- Turns water from an upright vinyl tube into a level fitting inside a pool cleaner. Two per cleaner: 80,000 a year.
- Fitting, in ASA: socket 10.06 mm across at its floor and 10.26 at its mouth, 5 mm deep. A notch at the bottom of the mouth is 2.2 mm wide and 1.5 mm deep.
- Tube: 9.5 mm bore, 13 mm outside, coming up from below at right angles. Its axis lies 7 mm from the socket's mouth. A cable tie goes round it.
- Water: 0.9 bar and up to 7 L/min; the pressure pushes the tube off with about 7 N.
- The joint to the fitting is permanent and must point the tube straight down without a gauge.
- Chlorinated water on both sides.

The fitting is ASA, so the elbow is too: solvent cement then makes one tight piece of both. Its spigot is 10 mm across and 4.8 mm long, just short of the socket's floor. A lug 2 mm wide and 1.4 mm high drops into the notch and aims the barb downward while the cement sets.

The barb is 15 mm long and 9.6 to 10 mm thick, with a slight bead and a tip of 8.7 mm for starting the tube. The tie closes behind the bead.

Two straight core pins, one up each leg, meet in the corner. Their draft leaves at least 6.5 mm of bore. At 7 L/min the water runs at 3.4 m/s there, which costs little of the 0.9 bar. The mould parts through both legs. Outside, the legs are about 12 mm across and the back of the bend is rounded.

The part in build123d (millimetres):

```python
"""Tube elbow. Its origin lies where its two legs meet; the spigot points along z, the barb along x."""

import math
from build123d import *

DRAFT = 1
LEAST_DRAFT = 0.75
ELBOW_D, ELBOW_SPIGOT_D, ELBOW_SPIGOT_L, ELBOW_REACH, ELBOW_DROP = 12, 10, 5, 7, 8
ELBOW_KEY_W, ELBOW_KEY_H = 2, 1.4  # it turns the elbow's barb downward
TAIL_BORE = 7
TUBE_ID = 9.5
NIPPLE_L = 15
NIPPLE_BORE = 7


def tan(degrees):
    return math.tan(math.radians(degrees))


def outline(points):
    """A face through (x, y) corners; a third number rounds that corner."""
    corners = [Vector(p[0], p[1]) for p in points]
    runs = []
    for k, point in enumerate(points):
        here, before, after = corners[k], corners[k - 1], corners[(k + 1) % len(points)]
        if len(point) < 3 or point[2] <= 0:
            runs.append([here])
            continue
        back, on = (before - here).normalized(), (after - here).normalized()
        half = math.radians(back.get_angle(on)) / 2
        leg, sag = point[2] / math.tan(half), point[2] / math.sin(half) - point[2]
        runs.append([here + back * leg, here + (back + on).normalized() * sag, here + on * leg])
    edges = []
    for run, following in zip(runs, runs[1:] + runs[:1]):
        if len(run) == 3:
            edges.append(Edge.make_three_point_arc(*run))
        if (run[-1] - following[0]).length > 1e-6:
            edges.append(Edge.make_line(run[-1], following[0]))
    return Face(Wire(edges))


def handedness(points):
    """1 if the corners run anticlockwise, else -1."""
    return math.copysign(1, sum(a[0] * b[1] - a[1] * b[0] for a, b in zip(points, points[1:] + points[:1])))


def rectangle(x0, x1, y0, y1, r=0):
    return [(x, y, r) if r else (x, y) for x, y in ((x0, y0), (x1, y0), (x1, y1), (x0, y1))]


def block(shape, wide, narrow, draft=DRAFT, plane=Plane.XY, mode=Mode.ADD):
    """Extrudes an outline from the level "wide" of a plane to the level "narrow", with draft."""
    way = math.copysign(1, narrow - wide)
    start = plane.offset(wide)
    if isinstance(shape, list):
        shape = [(p[0], way * p[1], *p[2:]) for p in shape]
        shape = outline(shape if handedness(shape) > 0 else shape[::-1])
        start = Plane(start.origin, plane.x_dir, plane.z_dir * way)
    return extrude(start * shape, abs(narrow - wide), dir=plane.z_dir * way, taper=draft, mode=mode)


def spin(profile, plane=Plane.XY, mode=Mode.ADD, arc=360):
    """Revolves a (radius, height) outline about the normal of a plane."""
    face = Plane(plane.origin, plane.x_dir, -plane.y_dir) * (outline(profile) if isinstance(profile, list) else profile)
    return revolve(face, Axis(plane.origin, plane.z_dir), arc, mode=mode)


def peg(at, d, wide, narrow, draft=LEAST_DRAFT, plane=Plane.XY, mode=Mode.ADD):
    """A round boss, d across at the level "wide", with draft toward the level "narrow"."""
    axis = Plane(plane.from_local_coords((*at, 0)), plane.x_dir, plane.z_dir)
    return spin([(0, wide), (d / 2, wide), (d / 2 - abs(narrow - wide) * tan(draft), narrow), (0, narrow)], axis, mode)


def bore(at, d, mouth, end, draft=0, plane=Plane.XY):
    return peg(at, d, mouth, end, draft, plane, Mode.SUBTRACT)


def nipple(plane, root=0, hose_bore=TUBE_ID):
    """A barb for a vinyl hose."""
    r = hose_bore / 2
    spin([(0, root), (r + 0.25, root), (r + 0.05, NIPPLE_L - 4.5), (r + 0.27, NIPPLE_L - 4), (r - 0.4, NIPPLE_L), (0, NIPPLE_L)], plane)


def nipple_bore(plane, depth):
    return bore((0, 0), NIPPLE_BORE + 0.2, NIPPLE_L + 1, -depth, LEAST_DRAFT, plane)


ELBOW_TOP = ELBOW_REACH + ELBOW_SPIGOT_L - 0.2


def downward(z, drop=0):
    return Plane((drop, 0, z), (0, 0, -1), (1, 0, 0))


def elbow_key(z, play=0):
    """The lug on an elbow's shoulder; with play, the notch for it in a socket that begins at z."""
    half, reach = ELBOW_KEY_W / 2 + play, ELBOW_D if play else ELBOW_D / 2 - 0.3
    block(rectangle(ELBOW_SPIGOT_D / 2 - 0.5, reach, -half, half), z - 0.2, z + ELBOW_KEY_H + play, 0, mode=Mode.SUBTRACT if play else Mode.ADD)


def elbow_core():
    return bore((0, 0), TAIL_BORE + 0.3, ELBOW_TOP + 1, -NIPPLE_BORE / 2 - 0.2, LEAST_DRAFT)


r = ELBOW_D / 2
with BuildPart() as elbow:
    spin([(0, -r), (r, -r + 0.3, 4), (r, ELBOW_REACH - 0.1), (ELBOW_SPIGOT_D / 2, ELBOW_REACH), (ELBOW_SPIGOT_D / 2, ELBOW_TOP), (0, ELBOW_TOP)])
    spin([(0, 0), (r - 0.3, 0), (r - 0.3, ELBOW_DROP - 0.2), (0, ELBOW_DROP)], downward(0))
    nipple(downward(0, ELBOW_DROP), -1)
    elbow_key(ELBOW_REACH)
    elbow_core()
    nipple_bore(downward(0, ELBOW_DROP), ELBOW_DROP)

result = elbow.part
```
